- Outer of two nested tilt legs under a keyboard's rear; it sets the steepest slope. 60,000 a year.
- Datum: pivot axis, leg folded forwards, z up.
- Pocket: 40.5 wide, open below, reaching 40 forwards; roof at z = 3.75, with room for cams round the noses: up to z = 4.95 from 2.4 in front of the axis, and right through from 0.9 to 3.3 behind it. Its 2 mm side walls have Ø4.2 arches, open downwards, in a slot 44.9 long; beyond the slot the floor's top is at z = −2.
- Sprung noses, radius 0.9, press down to z = 3.5 above the axis, at x = ±13.1, each 11.9 wide. They must click at both ends of travel and then be slack.
- Opens 120° onto a flat 3.5 mm from the axis, reaching 7.2 along the leg.
- Inner leg: 32.5 wide, same axis, eyes Ø4.2 at x = ±12.75 to ±16.25; finger lip ends 14.5 forwards, top at z = −2. It must open with this leg, or alone.
- Rubber foot 14 x 4 x 5; its edge 24 below the axis when open. Load 50 N.
- Opened by fingertip.

This leg is a frame, because the inner leg has to fold inside it: two arms 3.5 mm wide and 7 thick, and a crossbar that ends 22 mm from the pivot. Open, the foot stands behind the pivot, so weight holds the leg on its stop. In the arms, 50 N makes about 8 MPa, well within ABS.

Pins of Ø4 run through both arms. Their outer ends lie 1 mm over the floor on each side and have ramps, so the leg snaps in from below. Their inner ends carry the inner leg. Two lugs sit 0.1 mm above that leg's lip: they stop it when folded and push it out when this leg opens.

Each heel has two cam corners, at radii of 4.4 and 4.55 mm, which lift the noses by 0.9 and 1.05 mm. A 1.5 mm lip beyond the crossbar takes the fingertip and backs the foot.

It is injection-moulded, parted through the pins' axis, without slides. Round the heels the parting line steps down 0.5 mm, to where the lower cam corners stand out furthest; a flat one would leave them 0.18 mm undercut.

The part in CadQuery (millimetres):

```python
"""Long leg."""

from math import cos, radians, sin
import cadquery as cq

DRAFT = 1
WALL = 2
LEG_T = 7
LEG_PIN = 4
LEG_PLAY = 0.25
LEG_ARM = 3.5
LEG_BAR = 4
PIN_PLAY = 0.1
PIN_CATCH = 1
GRIP_L = 5.5
GRIP_T = 1.5
NAIL_GAP = 3.5
CARRIER = 2.5
LONG_LEG_W, SHORT_LEG_L = 40, 9  # lengths run from the pivot to the tip's seat
LONG_LEG_L = SHORT_LEG_L + GRIP_L + NAIL_GAP + LEG_BAR
CAM_CORNERS, CAM_R = ((3.75, -8), (3.6, 68.5)), 0.8  # radius and angle of the corner that holds a leg open, and folded
SHORT_LEG_W = LONG_LEG_W - 2 * (LEG_ARM + LEG_PLAY)
POCKET_W = LONG_LEG_W + 2 * LEG_PLAY
PIN_SLOT_L = POCKET_W + 2 * WALL + 0.4


def leg(width, length, window_w):
    """A leg about its pivot: arms with a detent cam on the heel, a crossbar, and a lip for the finger that also backs the tip."""
    x, window_x = width / 2, window_w / 2
    tip, bar, heel = -length - GRIP_L, LEG_BAR - length, 2 * LEG_T
    body = (
        cq.Workplane("XY")
        .moveTo(-x, heel)
        .lineTo(-x, tip + 2)
        .tangentArcPoint((2, -2))
        .lineTo(x - 2, tip)
        .tangentArcPoint((2, 2))
        .lineTo(x, heel)
        .lineTo(window_x, heel)
        .lineTo(window_x, bar + 1)
        .tangentArcPoint((-1, -1))
        .lineTo(1 - window_x, bar)
        .tangentArcPoint((-1, 1))
        .lineTo(-window_x, heel)
        .close()
        .extrude(LEG_T, taper=DRAFT)
        .mirror("XY", union=True)
    )

    top, seat = LEG_T / 2, GRIP_T - LEG_T / 2
    side = (
        cq.Workplane("YZ")
        .polyline([(0, -top), (0, top), (0.05 - length, top), (-length, seat), (-2 * length, seat), (-2 * length, -top)])
        .close()
        .extrude(width, both=True)
    )
    pivot = cq.Workplane("YZ").circle(LEG_T / 2).extrude(width, both=True)
    cam = (
        cq.Workplane("YZ")
        .polyline([(0, 0)] + [(r * cos(radians(a)), r * sin(radians(a))) for r, a in CAM_CORNERS])
        .close()
        .offset2D(CAM_R)
        .extrude(width, both=True)
    )
    return body.intersect(side.union(pivot).union(cam))


inner, outer = SHORT_LEG_W / 2 - LEG_ARM, PIN_SLOT_L / 2 + PIN_CATCH

# Pins: the outer ends snap over the base's floor, the inner ends carry the short leg
pin = cq.Workplane("YZ").workplane(offset=inner).circle(LEG_PIN / 2).extrude(outer - inner)
pin = pin.cut(
    cq.Workplane("XZ")
    .polyline([(outer, 0.4), (outer, LEG_PIN), (outer - 2.7, LEG_PIN)])
    .close()
    .extrude(LEG_PIN, both=True)
)

# Lugs behind the short leg's lip stop that leg, and carry it along when this one opens
lug = cq.Workplane(
    "XY", origin=(SHORT_LEG_W / 2, -SHORT_LEG_L - GRIP_L / 2, GRIP_T - LEG_T / 2 + PIN_PLAY)
).box(CARRIER + 1, CARRIER + 1, CARRIER, centered=(True, True, False))

result = (
    leg(LONG_LEG_W, LONG_LEG_L, LONG_LEG_W - 2 * LEG_ARM)
    .union(pin)
    .union(pin.mirror("YZ"))
    .union(lug)
    .union(lug.mirror("YZ"))
)
```
